Four small push switches sit behind the front panel of an electrical drive. Each needs a cap that a fingertip can find and press; 80,000 a year.

All heights are from the switches' circuit board.
- Switch body: 4.5 mm square, 2.5 mm high. Stem: 2 mm across, its tip at 5 mm.
- Travel 0.25 mm, force 1.6 N.
- Switches stand 6.2 mm apart.
- Panel: from 4.1 to 5.4 mm, with a 4.8 mm hole over each stem that widens at 45 degrees to 5.6 mm at the rear.
- A lid closes over the keys, its inside at 9.6 mm.
- The cap must stay on the stem while the panel is fitted, and must not come out through the panel later.
- Indoor cabinet, up to about 65 C; the cap must not spread a flame.

The cap is a 4 mm button, 0.4 mm clear of the panel's hole all round. It is moulded in flame-retardant PC-ABS, which is tough enough for a press fit.

Its socket is 2 mm deep, so the cap's base sits at 3 mm, 0.5 mm above the switch body and twice the travel. The top reaches 6.8 mm, which is 1.4 mm proud of the panel and well under the lid. Six small ribs in the socket touch a circle of 1.9 mm. They crush slightly on the 2 mm stem, so the grip doesn't depend on a close moulding tolerance.

A brim 5.6 mm across and 0.8 mm thick stays behind the 4.8 mm hole and makes the cap captive. It lies 0.3 mm behind the panel at rest and leaves 0.6 mm to the next cap. The button's side has 1 degree of draft and its top edge is rounded.

The model, in build123d:

```python
"""Key cap. Its base is z = 0, which lies 3 mm above the switches' board; the button points up."""

from build123d import *

ON = (Align.CENTER, Align.CENTER, Align.MIN)
CUT = Mode.SUBTRACT
KEY_CAP_D = 4
KEY_CAP_L = 3.8
KEY_STEM_D = 2
KEY_SOCKET = 2
KEY_BRIM = (5.6, 0.8)
KEY_RIBS = 6
KEY_RIB_R = 0.3
KEY_GRIP = 0.1

with BuildPart() as p:
    Cylinder(KEY_CAP_D / 2, KEY_CAP_L, align=ON)
    draft(p.faces().filter_by(GeomType.CYLINDER), Plane.XY, 1)
    fillet(p.edges().sort_by(Axis.Z)[-1], 0.6)
    Cylinder(KEY_BRIM[0] / 2, KEY_BRIM[1], align=ON)  # keeps it behind the panel
    with BuildSketch():  # the socket grips the stem with crush ribs
        Circle(KEY_STEM_D / 2 + 0.05)
        with PolarLocations((KEY_STEM_D - KEY_GRIP) / 2 + KEY_RIB_R, KEY_RIBS):
            Circle(KEY_RIB_R, mode=CUT)
    extrude(amount=KEY_SOCKET, mode=CUT)

result = p.part
```
